Datum: the elbow axis; angles run upward from the forearm's direction.
- This piece stops a robot's elbow at both ends of its swing. One per robot, 1,500 a year.
- It sits on a flat pad of the aluminium elbow housing, 140 to 208 mm forward and 164 to 274 mm up, with its lower front corner cut off from (158, 164) to (208, 220). The pad may be drilled and reamed.
- Two rubber-like buffers, 40 mm across and 40 mm high with M8 studs 14 mm long, stand side by side at each end. Their middle lies at radius 247 mm, 20 mm off the pad's face.
- Pads on the lower arm meet them. The buffers' feet must stand on radial faces at 44° and 86°.
- A reducer case of 198 mm radius lies inside.
- Load: 100 kN along the arc, at either end, in an overrun.
- Painted, in coolant mist.

The dog has to carry 100 kN from two end faces into a small pad to one side. I cut it by plasma from 38.1 mm S355 plate: the thickness gives the 40 mm buffers almost their full footing, and the outline is free.

The end faces run from radius 204 to 290 mm, which takes two buffers 46 mm apart, each in an M8 thread. The inner edge follows the reducer case, 6 mm or more off it. The arm of the dog is at least 86 mm deep, so a blow presses it with about 30 MPa.

Three M12 screws clamp it, and three 16 mm dowels, reamed together with the housing, take the shear. Only 20 mm of each dowel sits in the aluminium housing, whose cast A356 yields at about 200 MPa. The two upper dowels alone don't hold 100 kN on the 44° end: the blow has a lever of 43 mm about them and they stand 50 mm apart, so one takes up to 50 + 86 = 136 kN. Its hole sees up to 425 MPa, and still about 300 MPa if friction under the screws holds 30 kN, so it is crushed.

The third dowel therefore stands low, at (158, 184), 6 mm clear of the nearest buffer's tapped hole. The lever about all three is 27 mm, and the low dowel takes the most: 33 kN as its third of the blow and 30 kN from the lever, which add up to 61 kN as they don't quite line up. That is 305 MPa of shear, and 190 MPa in its hole without any friction. A blow on the 86° end has a lever of 16 mm and puts 53 kN on the dowel at (190, 256), or 170 MPa in its hole. The 44° end comes close to the yield, so that end should be tested first.

The screws stand in a row, with the middle one at (173, 240). A blow acts 20 mm off the pad and tips the dog with 2,000 N m. With each screw tightened to 50 kN, this shifts the middle of the pressure by 2,000 / 150 = 13 mm, and the pad reaches 33 mm or more from the middle screw, so the dog stays down. The housing's designer is asked for three M12 threads and three reamed holes at the same spots.

The model, in CadQuery:

```python
"""Elbow dog. The origin lies on the elbow axis, x runs forward and y up; z = 0 is the face away from the pad, and z = 38.1 lies on the pad."""

from math import cos, radians, sin
import cadquery as cq


def polar(r, angle):
    return (r * cos(radians(angle)), r * sin(radians(angle)))


PITCH = {8: 1.25}
CLEAR = {12: 13.5}
DOG_T = 38.1
J3_STOP_R, J3_STOP_Y, DOG_ANGLES, DOG_Y, J3_BUFFER_PAIR = 247, 166, (44, 86), 146, [(0, -23), (0, 23)]
J3_BUFFER_D, J3_BUFFER_THREAD, J3_BUFFER_STUD = 40, 8, 14
J3_STOP_HALF = J3_BUFFER_PAIR[1][1] + J3_BUFFER_D / 2
DOG_BOLTS = [(173, 240), (190, 224), (156, 256)]
DOG_DOWELS = [(158, 184), (158, 218), (190, 256)]  # the low one keeps a blow on the 44 degree end from crushing the housing's holes
DOG_RADII = (J3_STOP_R - J3_STOP_HALF, J3_STOP_R + J3_STOP_HALF)
ELBOW_DOG = [  # corners: x, y, radius
    *((*polar(r, DOG_ANGLES[0]), 2) for r in DOG_RADII),
    (210, 280, 20),
    *((*polar(r, DOG_ANGLES[1]), 2) for r in DOG_RADII[::-1]),
    (*polar(217, sum(DOG_ANGLES) / 2), 180),
]

dog = cq.Workplane("XY").polyline([(x, y) for x, y, r in ELBOW_DOG]).close().extrude(DOG_T)
for x, y, r in ELBOW_DOG:
    dog = dog.edges(cq.selectors.NearestToPointSelector((x, y, DOG_T / 2))).fillet(r)

# bolts and dowels
dog = dog.cut(cq.Workplane("XY").pushPoints(DOG_BOLTS).circle(CLEAR[12] / 2).extrude(DOG_T))
dog = dog.cut(cq.Workplane("XY").pushPoints(DOG_DOWELS).circle(16 / 2).extrude(DOG_T))

# tapped holes for the front and rear buffers
r, core = J3_BUFFER_THREAD / 2, 6.8 / 2
depth = J3_BUFFER_STUD + 2
deep = depth + 3 * PITCH[J3_BUFFER_THREAD]
tapped = (
    cq.Workplane("XZ")
    .polyline([(0, 0.5), (r, 0.5), (r, -depth), (core, -depth), (core, -deep), (0, -deep - 0.6 * core)])
    .close()
    .revolve(360, (0, 0, 0), (0, 1, 0))
)
for end, way in zip(DOG_ANGLES, (-1, 1)):
    face = cq.Plane(
        origin=(*polar(J3_STOP_R, end), DOG_Y + DOG_T - J3_STOP_Y),
        xDir=(0, 0, 1),
        normal=(*polar(way, end + 90), 0),
    )
    for x, y in J3_BUFFER_PAIR:
        dog = dog.cut(cq.Workplane(obj=tapped.val().moved(cq.Location(face) * cq.Location((x, y, 0)))))

result = dog
```
